Job: reinforce the underside of a drone's hull where the landing legs bolt on, and carry the foot of an antenna mast beside the hull. Datum: hull axis, nose +y. The hull's skin is thin aluminium, flat over a 230 mm circle.

Four leg brackets, 18 mm wide, lie nearly along x from |x| = 44 outward. Their M4 bolts are at (±82.5, ±51.0) and (±67.5, ±50.2). Each leg brings 420 N and, at its bolts, up to 134 N m in a hard landing with drift, shared with a beam below. More M4 screws pass at (±69, 0), (-107, -22) and (-73, -22).

The mast foot is 22 mm square, centred at (-158, -97), with four M2.5 screws on a 14 mm square. It carries a 34 g antenna. These need bare skin: washers of 7 mm at (±17, 52) and (0, 21), a grommet lip of 18 mm at (0, -82), and a vent disc of 12 mm at (0, 66). Wet grass and stones. 300 a year.

The brackets would dent bare sheet, so a plate has to spread their load, and one plate can reach out to the mast as well. I rout it from 2 mm phenolic laminate: stiff for its weight and free of tooling. It is bonded to the skin as well as bolted, so plate and skin bend together.

Under each bracket the laminate is whole. The side windows stop at least 20 mm short of the brackets, since the bending runs in there. The middle is cut away by two crossed windows, 64 x 119 and 120 x 76 mm; the three washers sit on bare skin inside them.

At the rear left a tongue 38 mm wide runs out to x = -175 and gives the mast foot 7 mm or more on both long sides. Two windows at the rear save weight and leave a web between them for the 22 mm grommet hole. A 14 mm hole clears the vent.

The part in build123d (millimetres):

```python
"""Belly plate."""

import math
from build123d import *

ROOT_Z = 352
CLEAR = {2.5: 2.9, 3: 3.4, 4: 4.5}  # clearance holes by thread
BELLY_Z = -49
GROMMET_AT = (0, -82)
VENT_AT = (0, 66)
VENT_D = 12
TRACK = 606
LEG_Y = 82
LEG_SPLAY = 11
LEG_LEAN = 6
LEG_SHIN = 125
LEG_BEND = 52
LEG_BEND_R = 170
LEG_THIGH = 92
TEE_NECK = 14
BUFFER_D = 18
BRACKET_BOLTS = (-25, -40)
PLATE_T = 2
PLATE_CORNER = 5
BELLY_OUTLINE = ((-175, -117), (87, -117), (112, -70), (112, 66), (92, 84), (-92, 84), (-112, 66), (-112, -79), (-175, -79))
BELLY_WINDOWS = (((0, -3.5), (64, 119)), ((0, 0), (120, 76)), ((-58, -88), (80, 40)), ((53, -88), (66, 40)), ((91, 0), (28, 40)), ((-91, 4), (28, 32)))
WAY_D = 22
TRAY_POST_X = 69
UNDER_Z = BELLY_Z - PLATE_T
MAIN_AT = (-90, -22)
MAIN_SCREW_X = 17
MAST_AT = (-158, -97)
FOOT_SCREW_AT = 7


def polar(radius, angle):
    return radius * math.cos(math.radians(angle)), radius * math.sin(math.radians(angle))


def corners(x, y):
    return [(x, y), (-x, y), (-x, -y), (x, -y)]


LEG_PATH = Wire([
    shin := Edge.make_line(Vector(TEE_NECK, 0, 0).rotate(Axis.Y, -90 - LEG_SPLAY), Vector(LEG_SHIN, 0, 0).rotate(Axis.Y, -90 - LEG_SPLAY)),
    knee := (Plane.XZ * JernArc(polar(LEG_SHIN, 90 + LEG_SPLAY), polar(1, 90 + LEG_SPLAY), LEG_BEND_R, LEG_BEND)).edge(),
    Edge.make_line(knee @ 1, knee @ 1 + (knee % 1) * LEG_THIGH)])
knee = Wire([
    shin := Edge.make_line(Vector(TEE_NECK, 0, 0).rotate(Axis.Y, -90 - LEG_SPLAY), Vector(LEG_SHIN, 0, 0).rotate(Axis.Y, -90 - LEG_SPLAY)),
    knee := (Plane.XZ * JernArc(polar(LEG_SHIN, 90 + LEG_SPLAY), polar(1, 90 + LEG_SPLAY), LEG_BEND_R, LEG_BEND)).edge(),
    Edge.make_line(knee @ 1, knee @ 1 + (knee % 1) * LEG_THIGH)])
SKID_Z = BUFFER_D / 2 - ROOT_Z
LEG_PLACES = [Rot(0, 0, turn) * Pos(TRACK / 2, side * LEG_Y, SKID_Z) * Rot(side * LEG_LEAN, 0, 0) for turn in (0, 180) for side in (1, -1)]
LEG_TOPS = [Axis(LEG_PATH @ 1, -(LEG_PATH % 1)).located(place) for place in LEG_PLACES]
BRACKET_PLACES = [Location(Plane((top.position.X, top.position.Y, UNDER_Z), x_dir=(top.direction.X, top.direction.Y, 0), z_dir=(0, 0, 1))) for top in LEG_TOPS]
LEG_BOLTS = [tuple((place * Pos(x, 0)).position)[:2] for place in BRACKET_PLACES for x in BRACKET_BOLTS]
TRAY_POSTS = [(-TRAY_POST_X, 0), (TRAY_POST_X, 0)]
FOOT_SCREWS = corners(FOOT_SCREW_AT, FOOT_SCREW_AT)
PLUG_POSTS = [(MAIN_AT[0] + side * MAIN_SCREW_X, MAIN_AT[1]) for side in (-1, 1)]


def bolt_pattern():
    """The M4 clearance holes, and the openings round grommet and vent."""
    with BuildSketch() as holes:
        with Locations(*LEG_BOLTS, *TRAY_POSTS, *PLUG_POSTS):
            Circle(CLEAR[4] / 2)
        with Locations(GROMMET_AT):
            Circle(WAY_D / 2)
        with Locations(VENT_AT):
            Circle(VENT_D / 2 + 1)
    return holes.sketch


holes = bolt_pattern()
with BuildPart() as plate:
    with BuildSketch() as outline:
        Polygon(*BELLY_OUTLINE, align=None)
        fillet(outline.vertices(), PLATE_CORNER)
        for centre, size in BELLY_WINDOWS:
            with Locations(centre):
                RectangleRounded(*size, 2 * PLATE_CORNER, mode=Mode.SUBTRACT)
        with Locations(MAST_AT):
            with Locations(*FOOT_SCREWS):
                Circle(CLEAR[2.5] / 2, mode=Mode.SUBTRACT)
        add(holes, mode=Mode.SUBTRACT)
    extrude(amount=PLATE_T)

result = plate.part
```
